A robot's upper arm straddles its shoulder drive, and this part links the beam to both sides of the joint. Measure from the joint's axis and the beam's centre plane. On one side a servo horn ends at 36.5 mm, with M3 threads every 60° on a 20 mm circle and two reamed 3 mm holes between them. On the other an idler ends at 50 mm, with a 10 mm pilot 2 mm long and four M2.5 threads on a 15 mm circle. The drive's housing between them reaches 23 mm from the axis where the part swings past. The beam's end is 39.6 × 19.6 mm, stands 38 mm from the axis and has M5 threads at ±10 mm. The arm swings 180°, and unpowered sinks 19° further, when a lead 3 to 25 mm off centre on the horn's side passes close under it. Stall torque is 10 N m. Annual quantity: 400.

All the torque enters through one cheek, so that cheek gets two pressed dowels besides its four screws. They stand 120° apart on the 20 mm circle, which puts them 17.3 mm from each other. At stall each dowel carries 10 / 0.0173 = 578 N, or 48 MPa on 3 × 4 mm of metal.

The fork is milled in one piece from aluminium 6061-T6 plate, which keeps both cheeks true to the beam's socket. The cheeks are 4 mm thick and 29 mm deep; in its own plane the driven one sees under 25 MPa, holes counted. The idler's cheek has a reamed 10 mm eye for the pilot.

The web starts 28 mm from the axis, 5 mm clear of the housing, and is 10 mm thick. Beyond it a socket 12 mm deep takes the beam with 0.1 mm of play. Its corners are drilled out, since a cutter cannot leave them square.

A notch 22 mm wide and 4.5 mm deep under the web passes over the lead when the arm sinks.

CAD program (FreeCAD, mm):

```python
"""Shoulder fork."""

import math
import FreeCAD as App
import Part
from FreeCAD import Vector

UP = Vector(0, 0, 1)
LEFT = Vector(1, 0, 0)
RIGHT = Vector(-1, 0, 0)
FRONT = Vector(0, -1, 0)
CLEAR = {2.5: 2.7, 3: 3.4, 4: 4.5, 5: 5.5}
SEAT_LEAD = 0.3
POCKET_R = 3.2  # inside corners that a 6 mm cutter leaves
PIN_PRESS = 0.02


def ring(radius, angles):
    return [(radius * math.cos(math.radians(a)), radius * math.sin(math.radians(a))) for a in angles]


def both(values):
    return [sign * v for v in values for sign in (-1, 1)]


BIG_HORN_H, BIG_CIRCLE = 5.5, 10
SMALL_CIRCLE = 7.5
HORN_ANGLES = range(45, 360, 90)
SPARE_ANGLES = range(0, 360, 90)
BIG_DOWELS = ring(BIG_CIRCLE, (210, 330))
J2_FACE = -31
BRACKET_SIDE = 36
PEDESTAL_H = 9
COLLAR_H = 0.5
IDLER_T = 4
IDLER_PILOT_D = 10
IDLER_GAP = 0.5
IDLER_X = BRACKET_SIDE + PEDESTAL_H + COLLAR_H + IDLER_GAP
FORK_H, CHEEK_T, FORK_CORNER, CHEEK_LEAD = 29, 4, 4, 1
FORK_EYE_D, FORK_MOUTH, FORK_HORN_ANGLES = 13, (4, 10), (0, 180, 240, 300)  # the eye opens toward the nose: half widths at the axis and at the nose
FORK_IN = (J2_FACE - BIG_HORN_H, IDLER_X + IDLER_T)
FORK_OUT = (FORK_IN[0] - CHEEK_T, FORK_IN[1] + CHEEK_T)
FORK_WEB, FORK_KNEE, FORK_SEAT, FORK_END, FORK_END_W, FORK_BLEND = 28, 31, 38, 50, 52, 5.2
SOCKET_PLAY, SOCKET_RELIEF, RELIEF_INSET = 0.1, 5, 1.5  # the socket's corners are drilled out
FORK_CABLE_X, FORK_CABLE_Z, FORK_CABLE_D = 30, 7, 8
FORK_NOTCH_X, FORK_NOTCH_END, FORK_NOTCH_H = (-25, -3), 36, 4.5
PROFILE_W = 40
PROFILE_H = 20
CORE_X = (PROFILE_W - PROFILE_H) / 2
SKIM = 0.2
TENON_W, TENON_H = PROFILE_W - 2 * SKIM, PROFILE_H - 2 * SKIM
SOCKET_W, SOCKET_H = TENON_W + SOCKET_PLAY, TENON_H + SOCKET_PLAY

# groups of holes: places, way, diameter, depth
FORK_HORN_HOLES = ([(FORK_OUT[0], -y, -x) for x, y in ring(BIG_CIRCLE, FORK_HORN_ANGLES)], LEFT, CLEAR[3], CHEEK_T)
FORK_DOWEL_HOLES = ([(FORK_OUT[0], -y, -x) for x, y in BIG_DOWELS], LEFT, 3 - PIN_PRESS, CHEEK_T)
FORK_IDLER_HOLES = ([(FORK_OUT[1], x, y) for x, y in ring(SMALL_CIRCLE, [*HORN_ANGLES, *SPARE_ANGLES])], RIGHT, CLEAR[2.5], CHEEK_T)
FORK_IDLER_EYE = ([(FORK_OUT[1], 0, 0)], RIGHT, IDLER_PILOT_D, CHEEK_T)
FORK_CABLE_HOLES = ([(x, FORK_END, FORK_CABLE_Z) for x in both([FORK_CABLE_X])], FRONT, FORK_CABLE_D, FORK_END - FORK_WEB + FORK_BLEND)
FORK_WEB_HOLES = ([(x, FORK_SEAT, 0) for x in both([CORE_X])], FRONT, CLEAR[5], FORK_SEAT - FORK_WEB)
FORK_RELIEFS = ([(x, FORK_END, z) for x in both([PROFILE_W / 2 - RELIEF_INSET]) for z in both([PROFILE_H / 2 - RELIEF_INSET])], FRONT, SOCKET_RELIEF, FORK_END - FORK_SEAT)


def bore(piece, *groups):
    """Cuts groups of holes into a piece."""
    for places, way, d, depth in groups:
        for p in places:
            piece = piece.cut(Part.makeCylinder(d / 2, depth, Vector(*p), way))
    return piece


def xy_plane(z):
    return App.Placement(Vector(0, 0, z), App.Rotation())


def yz_plane(x):
    """A plane with u along y and v along z."""
    return App.Placement(Vector(x, 0, 0), App.Rotation(Vector(1, 1, 1), 120))


def outline(corners, plane):
    """A face through corners (u, v) or (u, v, radius), on a plane."""
    points = [Vector(c[0], c[1], 0) for c in corners]
    spans = []  # start, middle and end of each corner's arc
    for i, corner in enumerate(corners):
        p = points[i]
        if len(corner) == 2:
            spans.append((p, None, p))
            continue
        radius = corner[2]
        a = (points[i - 1] - p).normalize()
        b = (points[(i + 1) % len(points)] - p).normalize()
        half = a.getAngle(b) / 2
        reach = radius / math.tan(half)
        middle = p + (a + b).normalize() * (radius / math.sin(half) - radius)
        spans.append((p + a * reach, middle, p + b * reach))
    edges = []
    for i, (start, middle, end) in enumerate(spans):
        edges.append(Part.LineSegment(spans[i - 1][2], start).toShape())
        if middle is not None:
            edges.append(Part.Arc(start, middle, end).toShape())
    face = Part.Face(Part.Wire(edges))
    face.Placement = plane
    return face


def window(us, vs, radius, plane):
    return outline([(us[0], vs[0], radius), (us[1], vs[0], radius), (us[1], vs[1], radius), (us[0], vs[1], radius)], plane)


def fork_outline():
    tip, (horn, idler) = -FORK_H / 2, FORK_IN
    return outline([(FORK_OUT[0], tip), (horn - CHEEK_LEAD, tip), (horn, tip + CHEEK_LEAD), (horn, FORK_WEB, FORK_BLEND), (idler, FORK_WEB, FORK_BLEND), (idler, tip), (FORK_OUT[1], tip),
                    (FORK_OUT[1], FORK_KNEE, FORK_BLEND), (FORK_END_W / 2, FORK_END), (-FORK_END_W / 2, FORK_END), (FORK_OUT[0], FORK_KNEE, FORK_BLEND)], xy_plane(tip))


def fork_mouth():
    """The eye of the horn's cheek, which is open toward the nose."""
    (throat, lips), tip = FORK_MOUTH, -FORK_H / 2
    opening = outline([(0, -throat), (0, throat), (tip, lips), (-FORK_H, lips), (-FORK_H, -lips), (tip, -lips)], yz_plane(FORK_OUT[0]))
    eye = Part.makeCylinder(FORK_EYE_D / 2, CHEEK_T, Vector(FORK_OUT[0], 0, 0), LEFT)
    return opening.extrude(LEFT * CHEEK_T).fuse(eye).removeSplitter()


def fork_side():
    half = FORK_H / 2
    return outline([(-half, -half, FORK_CORNER), (FORK_END, -half), (FORK_END, half), (-half, half, FORK_CORNER)], yz_plane(-FORK_OUT[1]))


def fork_notch():
    return window(FORK_NOTCH_X, (FORK_WEB - 2 * POCKET_R, FORK_NOTCH_END), POCKET_R, xy_plane(-FORK_H / 2))


fork = fork_outline().extrude(UP * FORK_H)
fork = fork.common(fork_side().extrude(LEFT * (2 * FORK_OUT[1])))
fork = fork.cut(fork_mouth())
fork = fork.cut(fork_notch().extrude(UP * FORK_NOTCH_H))
fork = fork.cut(Part.makeBox(SOCKET_W, FORK_END - FORK_SEAT, SOCKET_H, Vector(-SOCKET_W / 2, FORK_SEAT, -SOCKET_H / 2)))
fork = fork.removeSplitter()

# the socket's rim
rim = [e for e in fork.Edges
       if abs(e.CenterOfMass.y - FORK_END) < 0.01
       and abs(e.CenterOfMass.x) < SOCKET_W / 2 + 0.01
       and abs(e.CenterOfMass.z) < SOCKET_H / 2 + 0.01]
fork = fork.makeChamfer(SEAT_LEAD, rim)

fork = bore(fork, FORK_RELIEFS, FORK_WEB_HOLES, FORK_CABLE_HOLES, FORK_HORN_HOLES, FORK_DOWEL_HOLES, FORK_IDLER_HOLES, FORK_IDLER_EYE)

result = fork.removeSplitter()
Part.show(result)
```
